Please design the top plate of a vertical slide's housing. It holds up the lifting screw.

Distances are forward from the housing's back face. An upright aluminium body, 28 mm thick and 150 wide, supports the plate from below along the back. The screw's axis is at 101 mm. Above the plate stands a round motor mount with a 50 mm spigot, 2.8 mm long, and M5 threads on a 70 mm circle. The screw's bearings, 32 mm across outside, rest on the plate inside that mount, which clamps them and so stands 0.3 mm off the plate. The slide rises under the plate at 66 mm and needs a soft stop there. A sheet cover ends 145 mm forward and is 154 wide.

The screw can push or pull with 2.9 kN, and must stay parallel to the slide. 12 a year.

The screw's load hangs 73 mm in front of the body, so the plate works as a short cantilever. At 20 mm thick, an upward push gives 2880 x 87 / 8250 = 30 MPa at the row of screw holes, and bends it about 0.1 mm. It is milled from 6061 in two set-ups and painted.

A recess, 50 mm across and 3 deep, centres the mount. Its floor carries the bearings' outer rings, and the 27 mm bore leaves a 2.5 mm ledge under them. Four 5.5 mm holes let screws pull the mount down from below.

Two M8 screws join the plate to the body. An upward push loads each with about 2880 x 101 / 14 / 2 = 10 kN, so they must be tightened fully. Two 6 mm dowels, 130 apart, keep the screw parallel; their holes are reamed together with the body's. An M4 thread underneath takes a rubber bumper. The outline follows the cover.

The model, in CadQuery:

```python
"""Z roof. Its underside lies at z = 0. Forward is -x, and the housing's back face lies at x = -259.05."""

import cadquery as cq


def pair(half, middle=0):
    return (middle - half, middle + half)


T2 = 1.9
T19 = 19.05
PITCH = {3: 0.5, 4: 0.7, 5: 0.8, 6: 1, 8: 1.25, 10: 1.5, 12: 1.75, 16: 2, 20: 2.5}
CLEAR = {3: 3.4, 4: 4.5, 5: 5.5, 6: 6.6, 8: 9, 10: 11, 12: 13.5, 16: 17.5}
LEAD_IN = 0.5
BLOCK_15 = (34, 61, 28, 4.3, 26, 4, 6)
B7201 = (12, 32, 10)
RING_FRONT = -240
RING_FACE = RING_FRONT - T19
Z_BODY_HALF = 75
Z_SEAT = 28
Z_BODY_MID = RING_FACE - Z_SEAT / 2
ROOF_SCREWS_Y = pair(25)
ROOF_DOWELS_Y = pair(65)
SLIDE_BACK = RING_FACE - Z_SEAT - BLOCK_15[2]
SLIDE_THICK = 20
SLIDE_FRONT = SLIDE_BACK - SLIDE_THICK
Z_SCREW_X = SLIDE_FRONT - 25
BUMPER = (15, 8, 4, 6)
HOUSING_FRONT, ROOF_THICK = -404, 20
MOUNT_RECESS = 3
Z_SERVO_PILOT = 50
Z_SERVO_CIRCLE = 70


def tapped(size, point, depth):
    """A blind thread going up, drilled three pitches deeper."""
    drill = round(size - PITCH[size] + 0.01, 1)
    thread = cq.Workplane("XY", origin=point).circle(size / 2).extrude(depth)
    core = cq.Workplane("XY", origin=point).circle(drill / 2).extrude(depth + 3 * PITCH[size])
    return thread.union(core)


roof = (
    cq.Workplane("XY")
    .box(RING_FACE - HOUSING_FRONT, 2 * (Z_BODY_HALF + T2), ROOF_THICK, centered=(False, True, False))
    .translate((HOUSING_FRONT, 0, 0))
    .edges("|Z")
    .fillet(2 * T2)
)

# A bored seat with its lead-in
roof = (
    roof.faces(">Z")
    .workplane(origin=(Z_SCREW_X, 0, ROOF_THICK))
    .cboreHole(B7201[1] - 5, Z_SERVO_PILOT, MOUNT_RECESS)
    .faces(">Z")
    .edges(cq.selectors.RadiusNthSelector(-1))
    .chamfer(LEAD_IN)
)

roof = (
    roof.faces(">Z")
    .workplane(origin=(Z_SCREW_X, 0, ROOF_THICK))
    .polarArray(Z_SERVO_CIRCLE / 2, 45, 360, 4)
    .hole(CLEAR[5])
    .faces(">Z")
    .workplane(origin=(Z_BODY_MID, 0, ROOF_THICK))
    .pushPoints([(0, y) for y in ROOF_SCREWS_Y])
    .hole(CLEAR[8])
    .faces(">Z")
    .workplane(origin=(Z_BODY_MID, 0, ROOF_THICK))
    .pushPoints([(0, y) for y in ROOF_DOWELS_Y])
    .hole(6)
)

result = roof.cut(tapped(BUMPER[2], (SLIDE_BACK - SLIDE_THICK / 2, 0, 0), 8))
```
